A robot's gripper reaches down into bins with two rods and squeezes a part between their rubber-capped ends. This is the rod that stands still.

- Root: it seats square on a flat plate, over an M10 stud. The stud screws into a threaded steel insert, 13.9 mm in diameter and 25 mm long, brazed into the rod flush with its root.
- Tip: the rod ends 522.5 mm from the plate. A rubber cap for 19 mm rod, 80 mm long, goes over the end.
- Grip: 70 N sideways, 482 mm from the plate. The rod should give no more than 3.5 mm there.
- It must be light: every gram hangs far from the wrist.
- A fitter has to tighten it hard on its stud without marking the visible length.
- 400 a year, for indoor use.

Stiffness against weight decides this one. A solid 19.05 mm steel bar would give 2.0 mm under 70 N but weigh 1.17 kg. A tube with 2.6 mm walls gives 70 × 482³ / (3 × 205,000 × 4,660) = 2.7 mm and weighs 0.55 kg, so I saw it from S235 tube. The stress at the root is about 69 MPa.

The tube's bore is 13.85 mm. I ream one end to 14 mm, 26 mm deep, which leaves 0.05 mm all round the insert for the braze to run into. Starting that close to size, the reamer takes almost nothing off the wall.

For tightening, an 8 mm hole goes across the tube 20 mm from the tip. A bar through it turns the rod, and the rubber cap then covers it. The hole is beyond the grip point, where the tube carries no bending. Paint follows the brazing.

The model, in CadQuery:

```python
"""Fixed rod."""

import cadquery as cq

ADAPTER_T, ARM_T = 20, 7.94
GRIPPER_TOP = ADAPTER_T + ARM_T
GRIPPER_H = 65
GRIPPER_LOW = GRIPPER_TOP + GRIPPER_H
ROD_D = 19.05
ROD_END = 625
ROD_WALL = 2.6  # steel tubes, which give 5 mm together under the grip: the tips open to 128 and hold parts from 95 up
INSERT_SEAT = 14
INSERT_L = 25
FINGER_PLATE_T = 9.53
FIXED_ROD_L = ROD_END - GRIPPER_LOW - FINGER_PLATE_T


def rod_cuts(length):
    """The seat of the insert that takes its stud, and a hole for a tommy bar under the rubber tip."""
    insert_seat = cq.Workplane("XY").circle(INSERT_SEAT / 2).extrude(INSERT_L + 1)
    tommy_hole = cq.Workplane("YZ", origin=(0, 0, length - 20)).circle(8 / 2).extrude(ROD_D, both=True)
    return insert_seat, tommy_hole


length = FIXED_ROD_L

finger = cq.Workplane("XY").circle(ROD_D / 2).circle(ROD_D / 2 - ROD_WALL).extrude(length)
for tool in rod_cuts(length):
    finger = finger.cut(tool)

result = finger
```
